On a model helicopter, the outer ring of the swashplate slides and tilts but must not turn with the rotor. A pin on the ring runs in this guide, which stands on the chassis.

Datum: the chassis middle plane, at the top edge of the chassis, 46 mm behind the mast axis.

- The pin is 3 mm in diameter and points aft. At rest it crosses 23 mm above the datum, and it moves up to 14 mm up and down.
- The pin tilts up to 10° and its end lies 6.3 mm behind the datum.
- The two chassis halves offer flat faces 4.4 mm apart. M2.5 screws cross between them 5 mm behind the datum, at 7 and 29 mm below it.
- Side load on the pin: 10 N either way.
- Keep within 7 mm ahead of the datum and 12 mm behind it. From 15 mm below the datum downward, keep within 2 mm ahead: the elevator servo's horn and rod swing there on the middle plane, as near as 2.8 mm ahead of the datum.
- Outdoor use, no lubrication; 2,000 a year.

The pin must slide up and down freely but not sideways, so the guide is an upright slot, closed at both ends to keep its two legs from spreading. I make it 3.2 mm wide for the 3 mm pin. It runs from 5 to 52 mm above the datum, which covers the pin's travel with spare at the top.

The column is 10 mm wide and 6 mm deep, leaving 3.4 mm of material on each side of the slot. Below it, a flat foot 4.4 mm thick fills the gap between the chassis halves. Two 2.7 mm holes take the chassis screws, so the guide needs no fixings of its own.

At full travel, 10 N acts about 36 mm above the top of the foot. The section there, roughly 8.6 x 4.4 mm, sees 360 / 27.7 = 13 MPa. Glass-filled nylon carries that stiffly and runs dry against the pin. The mould opens across the foot, and two slides meet in the slot, which widens slightly toward both faces.

The part in CadQuery (millimetres):

```python
"""Swash guide."""

import cadquery as cq

DRAFT = 0.6
TOWER_Z = 228
GUIDE_SCREWS, GUIDE_X, GUIDE_TOP, GUIDE_FOOT, GUIDE_PIN = [(-51, 221), (-51, 199)], -46, 284, 4.4, 3
SIDE = "XZ"  # its normal points to -Y

top, slot, foot = GUIDE_TOP - TOWER_Z, GUIDE_PIN / 2 + 0.1, GUIDE_SCREWS[0][0] - GUIDE_X

plate_outline = (
    cq.Sketch()
    .rect(10, top - 1)
    .vertices("<Y").fillet(1)
    .reset()
    .vertices(">Y").fillet(3)
    .reset()
)
plate = (
    cq.Workplane("YZ", origin=(0, 0, (top + 1) / 2))
    .placeSketch(plate_outline)
    .extrude(3, both=True, taper=DRAFT)
)

slot_outline = cq.Sketch().rect(2 * slot, top - 9).vertices().fillet(1.4).reset()
pin_slot = (
    cq.Workplane("YZ", origin=(0, 0, (top + 1) / 2))
    .placeSketch(slot_outline)
    .extrude(4, both=True, taper=-DRAFT)
)

bracket = (
    cq.Workplane(SIDE)
    .polyline([
        (foot - 4, -33.5), (foot + 4, -33.5), (foot + 4, -12), (2.9, -4),
        (2.9, 3.5), (-2.9, 3.5), (foot - 4, -2),
    ])
    .close()
    .extrude(GUIDE_FOOT / 2, both=True)
    .edges("|Y and <Z").fillet(3)
    .edges(cq.selectors.BoxSelector((foot + 3, -1, -13), (4, 1, -3))).fillet(8)
    .edges(cq.selectors.NearestToPointSelector((foot - 4, 0, -2))).fillet(5)
)

screws = (
    cq.Workplane(SIDE)
    .pushPoints([(x - GUIDE_X, z - TOWER_Z) for x, z in GUIDE_SCREWS])
    .circle(2.7 / 2)
    .extrude(5, both=True)
)

result = plate.cut(pin_slot).union(bracket).cut(screws)
```
